A copper knife blade, 1.6 mm thick and 11 mm high, turns in this part, which feeds it 30 A from a wire terminal. Datum: the underside, at a #8-32 screw that comes up from below. The pivot lies 20 mm above it. Its rivet is 4 mm thick through the left side and the blade, then 3 mm through the right side, and disc springs press the left side inward with 240 N. At 144° open, the blade's heel lies level 16.5 mm up, from 4.5 to 8.6 mm behind the pivot, and must be stopped there with up to 350 N. A #10-32 stud stands 15.5 mm behind the screw; a 15 mm socket must reach its 9.5 mm nut, and its lug must not swing. The next pole is 20.6 mm away, with 6 mm of air to keep. Make 100,000 a year, with no brazing.

One stamping serves as bearing, stop and terminal, so the current crosses no extra joint. Half-hard brass, 1.5 mm thick, conducts well enough: floor and low walls give about 29 mm². Whether it is strong enough for the stop is still open.

The sides rise from a 14.3 mm wide floor and crank inward between 6 and 9.5 mm up, to stand 1.6 mm apart on the blade. The left cheek has a 4.2 mm hole and can move under the springs. The right has 3.15 mm, so the rivet's shoulder seats on it.

The stop is a lug bent from the right cheek across the slot, 5.8 mm high. It stays 1.2 mm clear of the left cheek, so it doesn't hold off the squeeze. Off-centre by 1.55 mm, 350 N twists it to about 150 MPa. Direct shear averages 40 MPa but peaks at 60 at mid-height, where the twist's stress peaks too: about 210 MPa in all, against some 200 MPa at yield. So the lug has no margin, and the inside of its bend, where the two add up, starts to yield at full load; whether it takes a lasting set is to be tested. Its rear face is 8 mm from the stud, which leaves room for the socket.

A drawn, tapped collar takes the screw. Flanges 10.7 mm high keep the wire's lug from swinging.

The part in CadQuery (millimetres):

```python
"""Hinge."""

from math import cos, radians, sin
import cadquery as cq

CONTACT_Y, STUD_Y, TERMINAL_END = 17.5, 33, 39.5
SCREW_D = 4.17
STUD_HOLE = 5
CHANNEL_T, CHANNEL_R = 1.5, 1.2
CHANNEL_W, FLANGE_H, FLANGE_L = 14.3, 10.7, 11.7
FLANGE_X = (CHANNEL_W - CHANNEL_T) / 2
FLANGE = [(FLANGE_X, CHANNEL_T / 2), (FLANGE_X, FLANGE_H)]
COLLAR_H = 1.5  # drawn and tapped for the contact screw
BLADE_T = 1.6
BLADE_W = 11
PIVOT_H = 20
PIVOT_HOLE = 4.2
OPEN = 144
HEEL_X = 1.6
EDGE_Y, PIVOT_ROUND = BLADE_W / 2, 5.4
CHEEK_X = (BLADE_T + CHANNEL_T) / 2
SILL_H, KNEE_Z, CHEEK_Z = 4.8, 6, 9.5  # cranked cheeks, and the low wall that ties them to the flanges
CHEEK_Y, CHEEK_H = 4.8, PIVOT_H + EDGE_Y  # the rear edge and its lug leave room for a 15 mm socket on the terminal nut
CHEEK = [(FLANGE_X, CHANNEL_T / 2), (FLANGE_X, KNEE_Z), (CHEEK_X, CHEEK_Z), (CHEEK_X, CHEEK_H)]
LUG_Y, LUG_FOOT = CHEEK_Y + CHANNEL_R + CHANNEL_T / 2, 10.7  # the open stop, bent from the right cheek across the slot
LUG_TOP = PIVOT_H + HEEL_X * sin(radians(OPEN)) + EDGE_Y * cos(radians(OPEN))
LUG = [(CHEEK_X, 0), (CHEEK_X, LUG_Y), (-CHEEK_X - CHANNEL_T / 2, LUG_Y)]
CHEEK_EDGE = [(-EDGE_Y, CHEEK_H, PIVOT_ROUND), (EDGE_Y, CHEEK_H, PIVOT_ROUND), (EDGE_Y, PIVOT_H - 1, 0), (CHEEK_Y, LUG_TOP + CHANNEL_T, 0)]
TENON_HOLE = 3.15


def both_sides(half):
    """A right half and its mirror image, as one row of corners from left to right."""
    return [(-x, *rest) for x, *rest in half[::-1]] + half


def rounded(corners):
    """The face inside corners (x, y, radius)."""
    points = [corner[:2] for corner in corners]
    face = cq.Sketch().polygon(points + points[:1])
    for x, y, radius in corners:
        if radius:
            face.reset().vertices(cq.NearestToPointSelector((x, y, 0))).fillet(radius)
    return face.reset()


def bent(path, thickness, radius):
    """The section of a strip whose middle follows path, bent to an inside radius at each corner."""
    points = [cq.Vector(x, y) for x, y in path]
    runs = [(b - a).normalized() for a, b in zip(points, points[1:])]
    left, right = [], []
    for point, before, after in zip(points, runs[:1] + runs, runs + runs[-1:]):
        # Mitred corners on either side of the middle
        across = cq.Vector(0, 0, 1).cross(before + after)
        step = across * (thickness / 2 / (1 + before.dot(after)))
        turn = before.cross(after).z
        left_r = right_r = 0
        if turn > 1e-6:
            left_r, right_r = radius, radius + thickness
        elif turn < -1e-6:
            left_r, right_r = radius + thickness, radius
        a, b = point + step, point - step
        left.append((a.x, a.y, left_r))
        right.append((b.x, b.y, right_r))
    return rounded(right + left[::-1])


end = TERMINAL_END - CONTACT_Y
cheek_outline = (
    cq.Workplane("YZ")
    .placeSketch(rounded([(-EDGE_Y, 0, 0), *CHEEK_EDGE, (CHEEK_Y, 0, 0)]))
    .extrude(CHANNEL_W, both=True)
)
hinge = (
    cq.Workplane("XZ")
    .placeSketch(bent(both_sides(CHEEK), CHANNEL_T, CHANNEL_R))
    .extrude(BLADE_W, both=True)
    .intersect(cheek_outline)
)
lug = (
    cq.Workplane("XY", origin=(0, 0, LUG_FOOT))
    .placeSketch(bent(LUG, CHANNEL_T, CHANNEL_R))
    .extrude(LUG_TOP - LUG_FOOT)
)
hinge = hinge.union(lug)

# The terminal's flanges, and the low wall between them and the cheeks
for start, stop, height in ((CHEEK_Y, end - FLANGE_L, SILL_H), (end - FLANGE_L, end, FLANGE_H)):
    channel = (
        cq.Workplane("XZ", origin=(0, stop, 0))
        .placeSketch(bent(both_sides([FLANGE[0], (FLANGE_X, height)]), CHANNEL_T, CHANNEL_R))
        .extrude(stop - start)
    )
    hinge = hinge.union(channel)

stud_hole = cq.Workplane("XY", origin=(0, STUD_Y - CONTACT_Y, 0)).circle(STUD_HOLE / 2).extrude(CHANNEL_W, both=True)
hinge = hinge.cut(stud_hole)
for side, hole in ((-1, PIVOT_HOLE), (1, TENON_HOLE)):
    hinge = hinge.cut(cq.Workplane("YZ", origin=(0, 0, PIVOT_H)).circle(hole / 2).extrude(side * CHANNEL_W))

# A tapped collar drawn up from the floor at the origin
collar = cq.Workplane("XY").circle((SCREW_D + CHANNEL_T) / 2).extrude(CHANNEL_T + COLLAR_H)
tapping = cq.Workplane("XY").circle(SCREW_D / 2).extrude(CHANNEL_T + COLLAR_H)
result = hinge.union(collar).cut(tapping)
```
